A packing machine seals the back seam of each bag between two hot bars on swinging arms. Each arm has its own cam on a common upright shaft, and one design should serve both.

- Shaft 20 mm, with a parallel key 6 mm wide.
- The arm's roller is 26 mm across. Its centre must be 43 mm from the shaft's axis with the bars open, and 49.95 mm with them shut. The arm's pivot lies 20 mm from the shaft's axis toward the open roller, and 100 mm square to that.
- One turn per bag at 17.5 rpm. The bars stay open for at least 25° of turn round the home position, and shut for at least 80° opposite.
- Seen from above, the key lies 90° clockwise from the home position.
- Heights from the cam's lower face: one roller runs from 0.3 to 11.7 mm, the other from −0.7 to 10.7 mm; above 12.5 mm an arm comes within 27.7 mm of the axis; the room ends at 24 mm.
- Roller load 220 N; greased monthly.
- 1000 a year.

The roller's positions fix the track: its radius is 30 mm where the bars are open and 36.95 mm where they are shut. I give 30° to the open dwell, 90° to the shut one and 120° to each flank, with harmonic motion. The steepest lift is then 5.2 mm per radian at about 46 mm radius, which tilts the push 6.4° from the radius. The roller's path on its swinging arm leans about 14° from the radius too, so the pressure angle reaches 20° on one flank and 8° on the other, within the usual 30°. The lift asks 220 N × 5.2 mm = 1.1 N m of the shaft.

The track is 11 mm thick, about the roller's width. A hub 38 mm across adds 12 mm of length for key and set screw. It passes the arm with 8.7 mm to spare, and the whole is 23 mm high.

I turn the blank from 42CrMo4, mill the track, broach the keyway and nitride the cam against the roller's wear. The bore is ground last. Turned half round on the shaft, the same piece works the other arm.

The part in OpenSCAD (millimetres):

```openscad
// Seal cam.

$fn = 180;

LEAD_IN = 0.5;
CAM_Y = 180;
CAM_BASE = 30;
CAM_T = 11;
ROLLER_D = 26;
CAM_DWELL = 15;  // degrees each way from home
CAM_RISE = 120;
ROLLER_OFF = CAM_BASE + ROLLER_D / 2;
CAM_HUB = 12;
CAM_KEYWAY = [6, 12.8];
PIVOT_X = 20;
PIVOT_Y = 80;
ARM_SWING = 4;

BORE_D = 20;
HUB_D = 38;
SCREW_D = 5;
SCREW_DEPTH = 8;
STEPS = 64;  // facets of each rise and each dwell
eps = 0.01;

function polar(r, angle) = r * [cos(angle), sin(angle)];

// Roller centre with the arm swung closed
arm = [PIVOT_X - ROLLER_OFF, CAM_Y - PIVOT_Y];
closed = [-PIVOT_X, PIVOT_Y - CAM_Y]
    + [arm.x * cos(ARM_SWING) - arm.y * sin(ARM_SWING),
       arm.x * sin(ARM_SWING) + arm.y * cos(ARM_SWING)];

// Where the cam touches its roller, at a share of the rise on side s
function track_point(lift, home, s, share) =
    let (
        r = ROLLER_OFF + lift * (1 - cos(180 * share)) / 2,
        slope = atan(lift * PI / 2 * sin(180 * share) / (CAM_RISE * PI / 180) / r),
        angle = home + s * (CAM_DWELL + CAM_RISE * share)
    )
    polar(r, angle) - polar(ROLLER_D / 2, angle - s * slope);

// A plate cam with harmonic rise and fall between two dwells; its roller stands at the angle home.
module cam_track(lift, home) {
    top_dwell = 180 - CAM_DWELL - CAM_RISE;
    polygon(concat(
        [for (k = [0:STEPS]) track_point(lift, home, 1, k / STEPS)],
        [for (k = [1:STEPS - 1])
            polar(CAM_BASE + lift, home + 180 + top_dwell * (2 * k / STEPS - 1))],
        [for (k = [0:STEPS]) track_point(lift, home, -1, 1 - k / STEPS)],
        [for (k = [1:STEPS - 1])
            polar(CAM_BASE, home + CAM_DWELL * (2 * k / STEPS - 1))]
    ));
}

// Widens the mouth of a hole whose face is at z = 0
module lead_in(d, lead = LEAD_IN) {
    translate([0, 0, -lead - eps])
        cylinder(h = lead + 2 * eps, r1 = d / 2 - eps, r2 = d / 2 + lead + eps);
}

// A bore of 20 with its keyway, and the hole of a set screw.
module keyed_bore(low, high, screw) {
    translate([0, 0, low - eps])
        cylinder(h = high - low + 2 * eps, d = BORE_D);
    translate([0, 0, low]) rotate([180, 0, 0]) lead_in(BORE_D);
    translate([0, 0, high]) lead_in(BORE_D);
    translate([-CAM_KEYWAY[0] / 2, 0, low - eps])
        cube([CAM_KEYWAY[0], CAM_KEYWAY[1], high - low + 2 * eps]);
    translate(screw) rotate([90, 0, 0])
        translate([0, 0, -eps])
            cylinder(h = SCREW_DEPTH + eps, d = SCREW_D);
}

difference() {
    union() {
        linear_extrude(CAM_T) cam_track(norm(closed) - ROLLER_OFF, 180);
        cylinder(h = CAM_T + CAM_HUB, d = HUB_D);
    }
    keyed_bore(0, CAM_T + CAM_HUB, [0, HUB_D / 2, CAM_T + CAM_HUB / 2]);
}
```
